This is the cross member at either end of a small rail trolley's flat load bed. The vehicle tows another by the rear one, and the two must be alike.

Measured from the middle of its length and from its top face:
- The bed is 1,660 mm wide. At both corners it meets side members 40 mm wide and 50 mm high, at right angles and flush.
- Six bearers, 30 mm wide, butt against its inner face at ±100, ±300 and ±500 mm.
- A 3 mm floor plate lies on top, held by M5 screws at ±200 and ±620 mm, 30 mm in from the outer face.
- A tow fork bolts to the outer face at the middle with two M8 screws, 12.5 and 37.5 mm down. Each passes through an 18 mm sleeve. The pull is 2 kN.
- A cable clip is fixed underneath with an M5 screw, 640 mm to the right as seen from outside the bed and 20 mm in from the outer face.

It works outdoors in rain. Six are needed a year.

The corners settle the section: a 40 × 50 mm tube, mitred at both ends, meets the side members flush and leaves no open ends. I take 6063-T6 with 2.5 mm walls, sawn and drilled, because it welds to the rest of the frame and needs no tooling.

The tow pull acts between the two middle bearers, 200 mm apart: 2,000 × 200/4 = 100 N m. With both 18 mm holes taken out of the walls, the section modulus is about 2,130 mm³, so the stress is 47 MPa. Weld-softened 6063 yields near 65 MPa, and the welded-in sleeves give back some section. The screwed-down floor plate has to keep the whole member from bending between its corners, which a pull test must show.

A 2.5 mm wall holds only three turns of an M5 thread. The four floor holes and the clip's hole are therefore 7 mm, for rivet nuts. The sleeve holes go through both walls, so the tow screws can be put in from inside the bed.

The model, in FreeCAD:

```python
"""Bed end."""

import FreeCAD as App
import Part
from FreeCAD import Vector

TUBE_WALL = 2.5
SLEEVE_D = 18
BED_W = 1660
BED_TOP = 342
BED_TUBE_W, BED_TUBE_H = 40, 50
TREAD_SCREW_INSET = 30
TREAD_SCREW_Y = (-620, -200, 200, 620)
END_CLIP_Y = -640
TOW_Z = 317
TOW_BOLT = 12.5
RIVET_NUT = {5: (7, 10), 6: (9, 12)}  # hole, and length once set
UP = Vector(0, 0, 1)
DOWN = Vector(0, 0, -1)
LEFT = Vector(0, 1, 0)
BOTH = (-1, 1)


def box_tube(length, w, h, wall=TUBE_WALL):
    """A length of box section along X, its top at z = 0; mitres leave the -Y side long."""
    corners = [
        Vector(-length / 2, -w / 2, -h),
        Vector(length / 2, -w / 2, -h),
        Vector(length / 2 - w, w / 2, -h),
        Vector(w - length / 2, w / 2, -h),
    ]
    outer = Part.Face(Part.makePolygon(corners + corners[:1])).extrude(Vector(0, 0, h))
    inner = Part.makeBox(length, w - 2 * wall, h - 2 * wall, Vector(-length / 2, wall - w / 2, wall - h))
    return outer.cut(inner)


def hole(d, at, way, depth):
    return Part.makeCylinder(d / 2, depth, at, way)


def rivet_hole(m, x, y=0):
    return hole(RIVET_NUT[m][0], Vector(x, y, 0), DOWN, TUBE_WALL)


end = box_tube(BED_W, BED_TUBE_W, BED_TUBE_H)
holes = []
for x in TREAD_SCREW_Y:
    holes.append(rivet_hole(5, x, TREAD_SCREW_INSET - BED_TUBE_W / 2))
for i in BOTH:
    holes.append(hole(SLEEVE_D, Vector(0, -BED_TUBE_W / 2, TOW_Z + i * TOW_BOLT - BED_TOP), LEFT, BED_TUBE_W))
holes.append(hole(RIVET_NUT[5][0], Vector(-END_CLIP_Y, 0, -BED_TUBE_H), UP, TUBE_WALL))

result = end.cut(holes)
Part.show(result)
```
